We need the plate that closes an air cylinder at the rear of a gripper and bolts against the robot adapter. Measure heights from the joint with the housing; allow at most 7 mm.

The housing is 81 mm across there, with a bore mouth of 56.2 mm. On a 70 mm circle it has M4 threads every 60° from 0°, and 3 mm pins standing 3 mm proud at 45 and 135°. On the same circle, M8 adapter screws (30, 150, 270°) and 5 mm dowels (15, 165°) pass through to the housing.

The piston's 32 mm hub rises to 3.2 mm; the shoulder round it must stop at height 0. Two 3 mm air feeds at radius 34 (255 and 285°) continue to the mounting face. Air also enters at the bore's edge at 285° and must get behind the piston.

Leave room for 8 mm switches at radius 40.5, at 210 and 330°, and for two 4 mm switches 31.6 mm out along the 90° line and 8.8 mm to either side of it. There the housing is cut back to 34 mm from the axis, over a width of 25.4 mm. Pressure 8 bar; 1,200 a year.

The cap is a 5.5 mm disc of 7075-T6, turned from bar, with the outline and pockets milled, then hard anodised.

A recess 33 mm across and 3.5 mm deep clears the hub by 0.3 mm at its end. It leaves a 2.0 mm floor, which 8 bar loads to about 0.75 × 0.8 × (16.5/2)² = 41 MPa. The joint face round the recess is the piston's stop. A notch 5 mm wide leads the air from the bore's edge into the recess, so the stopped piston can start again.

A face groove takes a 1.5 mm O-ring in 1.15 mm of depth, a squeeze of 23%. Both feeds have ring seats of the same depth and an M4 thread right through. Pressure inside the groove's outer edge puts 375 N on each of the six countersunk M4 screws.

The dowel holes are 5.3 mm, so the dowels centre the housing and not the cap. Notches and two C-slots at the rim let the switches pass.

CAD program (FreeCAD, mm):

```python
"""Rear cap. Here z counts from the gripper's jaw faces: the joint with the housing is at z = 43.8, the mounting face at 49.3."""

import FreeCAD as App
import Part
from FreeCAD import Vector
from math import cos, radians, sin, sqrt

JAW_ANGLES = (90, 210, 330)
FLAT_ANGLES = (270, 30, 150)
HEIGHT = 49.3
FLANGE_Z = 23.8
SEAM_Z = 43.8
EDGE = 0.3  # edge break
CLEAR = {2: 2.4, 2.5: 2.7, 3: 3.3, 4: 4.5, 6: 6.6, 8: 8.5}
SINK = {2.5: 5.7, 4: 9.2, 6: 13.6}  # countersinks for ISO 10642 heads
BARREL_D = 81
POCKET_W, POCKET_R, POCKET_CORNER = 25.4, 34, 2.6
BOLT_R, MOUNT_M = 35, 8
DOWEL_ANGLES = (15, 165)
DOWEL_WAY_D = 5.3
PORT_A = 285
PORT_B = 255
FEED_R = 34
FEED_M = 4
REED_D, REED_R, REED_Y, REED_SLOT = 4.2, 31.6, 8.8, 3
CORD, GLAND = 1.5, 1.15  # static O-rings and the depth of their seats
FEED_RING = 4
CAP_FLAT_R, NOTCH_D, NOTCH_R = 38.5, 15, 42.2
CAP_RECESS_D, CAP_RECESS_Z, AIR_NOTCH_W, AIR_NOTCH_R = 33, 47.3, 5, 27
CAP_GROOVE_D, CAP_GROOVE_W = 57.8, 2
CAP_M = 4
CAP_SCREW_ANGLES = range(0, 360, 60)
PIN_ANGLES = (45, 135)
PIN_SEAT_D = 3.1
PIN_SEAT_DEPTH = 3.5
FAR = 60  # cuts run out this far


def polar(r, angle, y=0, z=SEAM_Z):
    """The point r out along a direction and y to the left of it."""
    a = radians(angle)
    return Vector(r * cos(a) - y * sin(a), r * sin(a) + y * cos(a), z)


def line(a, b):
    return Part.LineSegment(a, b).toShape()


def arc(a, b, c):
    return Part.Arc(a, b, c).toShape()


def holes(angles, r, z, d, depth, mouth=0):
    """Holes into the cap from its face at z, chamfered to the diameter mouth."""
    base = Vector(r, 0, z)
    inward = Vector(0, 0, 1 if z == SEAM_Z else -1)
    tools = [Part.makeCylinder(d / 2, depth, base, inward)]
    if mouth:
        tools.append(Part.makeCone(mouth / 2, d / 2, (mouth - d) / 2, base, inward))
    return [t.rotated(Vector(0, 0, 0), Vector(0, 0, 1), a) for a in angles for t in tools]


def notched_flat(angle):
    """The edges of a flat with a round notch in its middle."""
    end = sqrt((BARREL_D / 2) ** 2 - CAP_FLAT_R ** 2)
    notch = sqrt((NOTCH_D / 2) ** 2 - (NOTCH_R - CAP_FLAT_R) ** 2)
    p = [polar(CAP_FLAT_R, angle, y) for y in (-end, -notch, notch, end)]
    return [
        line(p[0], p[1]),
        arc(p[1], polar(NOTCH_R - NOTCH_D / 2, angle), p[2]),
        line(p[2], p[3]),
    ]


def pocket(angle):
    """The edges of a cut-back from POCKET_R outward."""
    side = POCKET_W / 2
    rim = sqrt((BARREL_D / 2) ** 2 - side ** 2)
    inner = side - POCKET_CORNER
    corner_r = POCKET_R + POCKET_CORNER
    mid_r = corner_r - POCKET_CORNER * cos(radians(45))
    mid_y = inner + POCKET_CORNER * sin(radians(45))
    p = [
        polar(rim, angle, -side),
        polar(corner_r, angle, -side),
        polar(POCKET_R, angle, -inner),
        polar(POCKET_R, angle, inner),
        polar(corner_r, angle, side),
        polar(rim, angle, side),
    ]
    return [
        line(p[0], p[1]),
        arc(p[1], polar(mid_r, angle, -mid_y), p[2]),
        line(p[2], p[3]),
        arc(p[3], polar(mid_r, angle, mid_y), p[4]),
        line(p[4], p[5]),
    ]


def c_slots():
    """The two slots for magnetic switches, in housing and cap alike."""
    half = REED_SLOT / 2
    neck_r = REED_R + sqrt((REED_D / 2) ** 2 - half ** 2)
    slots = []
    for y in (-REED_Y, REED_Y):
        a = polar(neck_r, JAW_ANGLES[0], y - half, FLANGE_Z)
        b = polar(REED_R - REED_D / 2, JAW_ANGLES[0], y, FLANGE_Z)
        c = polar(neck_r, JAW_ANGLES[0], y + half, FLANGE_Z)
        d = polar(POCKET_R, JAW_ANGLES[0], y + half, FLANGE_Z)
        e = polar(POCKET_R, JAW_ANGLES[0], y - half, FLANGE_Z)
        outline = Part.Wire([arc(a, b, c), line(c, d), line(d, e), line(e, a)])
        slots.append(Part.Face(outline).extrude(Vector(0, 0, FAR)))
    return slots


def cap_outline():
    """Notched for the two M8 switches, and cut back like the housing where the magnetic ones lie."""
    sides = [pocket(JAW_ANGLES[0])] + [notched_flat(a) for a in JAW_ANGLES[1:]]
    edges = []
    for i, angle in enumerate(JAW_ANGLES):
        start = sides[i][-1].Vertexes[-1].Point
        end = sides[(i + 1) % 3][0].Vertexes[0].Point
        edges += sides[i] + [arc(start, polar(BARREL_D / 2, angle + 60), end)]
    return Part.Face(Part.Wire(edges))


thick = HEIGHT - SEAM_Z
cap = cap_outline().extrude(Vector(0, 0, thick))
rims = [e for e in cap.Edges if abs(e.Vertexes[0].Z - e.Vertexes[-1].Z) < 1e-6]
cap = cap.makeChamfer(EDGE, rims)
cap = cap.cut(c_slots())

# The joint face stops the piston; a notch lets the air from port A into the recess for its hub
cap = cap.cut(holes([PORT_A], 0, SEAM_Z, CAP_RECESS_D, CAP_RECESS_Z - SEAM_Z, CAP_RECESS_D + 2 * EDGE))
half = AIR_NOTCH_W / 2
p = [
    polar(0, PORT_A, -half),
    polar(AIR_NOTCH_R - half, PORT_A, -half),
    polar(AIR_NOTCH_R - half, PORT_A, half),
    polar(0, PORT_A, half),
]
air_notch = Part.Wire([
    line(p[0], p[1]),
    arc(p[1], polar(AIR_NOTCH_R, PORT_A), p[2]),
    line(p[2], p[3]),
    line(p[3], p[0]),
])
cap = cap.cut(Part.Face(air_notch).extrude(Vector(0, 0, GLAND)))

# Seats of the cap seal and the two feed seals
seam = Vector(0, 0, SEAM_Z)
groove = Part.makeCylinder((CAP_GROOVE_D + CAP_GROOVE_W) / 2, GLAND, seam)
groove = groove.cut(Part.makeCylinder((CAP_GROOVE_D - CAP_GROOVE_W) / 2, GLAND, seam))
cap = cap.cut(groove)
cap = cap.cut(holes((PORT_A, PORT_B), FEED_R, SEAM_Z, FEED_RING + 2 * CORD, GLAND))
cap = cap.cut(holes((PORT_A, PORT_B), FEED_R, SEAM_Z, FEED_M, thick))
cap = cap.cut(holes(PIN_ANGLES, BOLT_R, SEAM_Z, PIN_SEAT_D, PIN_SEAT_DEPTH, PIN_SEAT_D + 2 * EDGE))

# Mounting face
cap = cap.cut(holes(FLAT_ANGLES, BOLT_R, HEIGHT, CLEAR[MOUNT_M], thick, CLEAR[MOUNT_M] + 2 * EDGE))
cap = cap.cut(holes(DOWEL_ANGLES, BOLT_R, HEIGHT, DOWEL_WAY_D, thick, DOWEL_WAY_D + 2 * EDGE))
cap = cap.cut(holes(CAP_SCREW_ANGLES, BOLT_R, HEIGHT, CLEAR[CAP_M], thick, SINK[CAP_M]))

result = cap
Part.show(result)
```
